Design the floor of the machine base under a laboratory freezer; 1,500 a year. Datum: centre plane, cabinet front (y runs rearward), ground.

Castors meet its underside, z 100, at (±335, 10) and (±335, 760), with M6 patterns 80×60. Each carries 1,140 N, or 2,270 N when one lifts.

Above stand a 24 kg condensing unit (M8, 350×390 about 0, 227), a 13 kg compressor (M6, 130×230 about -295, 250) and small units on M4 at (-385, 600), (-295, 600), (-90, 560), (50, 640), (235, 555), (355, 675), (275, 420), (76, 775), (354, 820), (310, 168.5), (310, 351.5) and, for an earth stud, (195, 690).

The cabinet's sides, 822 apart, rest on it at z 140, y 2 and 848. Their M6 screws enter at z 115, y 165 and 675; the front cover's at y -75. Condenser air rises between that cover, y -118, and a filter, y -12.

Castors, machinery and cabinet all meet in this plate, so it is 4 mm S235, laser-cut, folded and powder coated.

The sides and rear turn up to z 140, where the cabinet rests. Its rear load lands 88 mm behind the castors' centres, and the side flanges take that bending: each has 4 × 40³ / 12 = 21,300 mm⁴, against 822 × 4³ / 12 = 4,400 mm⁴ for the whole flat plate.

The small units screw straight into the plate, since 4 mm gives an M4 thread 4 / 0.7 = 5.7 turns. The side screws come from outside, with machinery already in the way, so the flanges have 8.7 mm holes for clinched M6 nuts. These holes start 2.6 mm above the bend, so they are drilled in a jig after folding.

Air enters by three openings of 165 × 80 mm with 15 mm ribs between. They stop at y -17, which leaves the filter a floor to stand on, and at x ±262.5, inside the castor screws at ±295.

CAD program (OpenSCAD, mm):

```openscad
// Base pan.

$fn = 96;

eps = 0.1;
BOTH = [-1, 1];
WIDTH = 826;
DEPTH = 850;
HW = WIDTH / 2;
CASTOR_H = 100;
CASTOR_X = 335;
CASTOR_Y = [10, 760];
CASTOR_HOLES = [80, 60];
PAN_T = 4;
PAN_FRONT = -110;
SIDE_T = 2;
PANEL = 1.5;
FLOOR = CASTOR_H + PAN_T;
BASE_BACK = DEPTH - PANEL;
SIDE_SCREW_Y = [165, 675];
COVER_SCREW_Y = -75;
SIDE_SCREW_Z = 115;
UNIT = [0, 227];
LOW = [-295, 250];
LOW_HOLES = [130, 230];
SEPARATOR = [-340, 600];
COOLER = [-20, 600];
TANK = [295, 615];
FEET = [[SEPARATOR, [45, 0]], [COOLER, [70, 40]], [TANK, [60, 60]]];  // from the middle to a screw
TRAY_SCREWS = [[76, 775], [354, 820]];
PAN_STUD = [195, 690];
FUSE = [290, 420];
FUSE_EAR = 15;
BATTERY_AT = [310, 260];
STRAP_PITCH = 183;
CONDENSING_UNIT_HX = 350;  // between the mounting holes across the air
CONDENSING_UNIT_HY = 390;  // between the mounting holes along the air

function grid(centre, pitch) =
    [for (a = BOTH, b = BOTH) centre + [a * pitch[0], b * pitch[1]] / 2];

function arc(centre, r, from, to, steps = 24) =
    [for (i = [0:steps]) let (a = from + (to - from) * i / steps) centre + r * [cos(a), sin(a)]];

UNIT_HOLES = [CONDENSING_UNIT_HX, CONDENSING_UNIT_HY];
CASTORS = [for (y = CASTOR_Y, s = BOTH) [s * CASTOR_X, y]];
FOOT_BOLTS = concat([for (f = FEET, s = BOTH) f[0] + s * f[1]], [FUSE - [FUSE_EAR, 0]]);
STRAP_SCREWS = [for (s = BOTH) BATTERY_AT + [0, s * STRAP_PITCH / 2]];
CASTOR_SCREWS = [for (c = CASTORS, p = grid(c, CASTOR_HOLES)) p];
PAN_THREADS = concat(FOOT_BOLTS, TRAY_SCREWS, STRAP_SCREWS);

module hole(d, depth = 6) {
    translate([0, 0, -eps]) cylinder(d = d, h = depth + eps);
}

module floor_holes(d, points) {
    for (p = points) translate([p[0], p[1], CASTOR_H]) hole(d);
}

// Section of a floor from 0 to edge with its flange, bent at a radius of one thickness.
module folded(edge, t = PAN_T) {
    centre = [edge - 2 * t, CASTOR_H + 2 * t];
    top = FLOOR + 36;
    polygon(concat(
        [[0, CASTOR_H]],
        arc(centre, 2 * t, 270, 360),
        [[edge, top], [edge - t, top]],
        arc(centre, t, 360, 270),
        [[0, CASTOR_H + t]]
    ));
}

x = HW - SIDE_T;
side_end = BASE_BACK - 2 * PAN_T;
back_width = 2 * x - 4 * PAN_T;

difference() {
    union() {
        // floor and sides
        translate([0, side_end, 0]) rotate([90, 0, 0])
            linear_extrude(side_end - PAN_FRONT) {
                folded(x);
                mirror([1, 0]) folded(x);
            }
        // back
        translate([-back_width / 2, 0, 0]) rotate([90, 0, 90])
            linear_extrude(back_width) folded(BASE_BACK);
    }

    // air inlets under the cover
    for (i = [-1:1])
        translate([i * 180, PAN_FRONT / 2 - 2, CASTOR_H - eps])
            linear_extrude(PAN_T + 2 * eps)
                offset(r = 10) square([165 - 20, 80 - 20], center = true);

    floor_holes(4, concat(PAN_THREADS, [PAN_STUD]));
    floor_holes(6.6, concat(CASTOR_SCREWS, grid(LOW, LOW_HOLES)));
    floor_holes(9, grid(UNIT, UNIT_HOLES));

    for (s = BOTH, y = concat([COVER_SCREW_Y], SIDE_SCREW_Y))
        translate([s * x, y, SIDE_SCREW_Z]) rotate([0, -s * 90, 0]) hole(8.7);
}
```
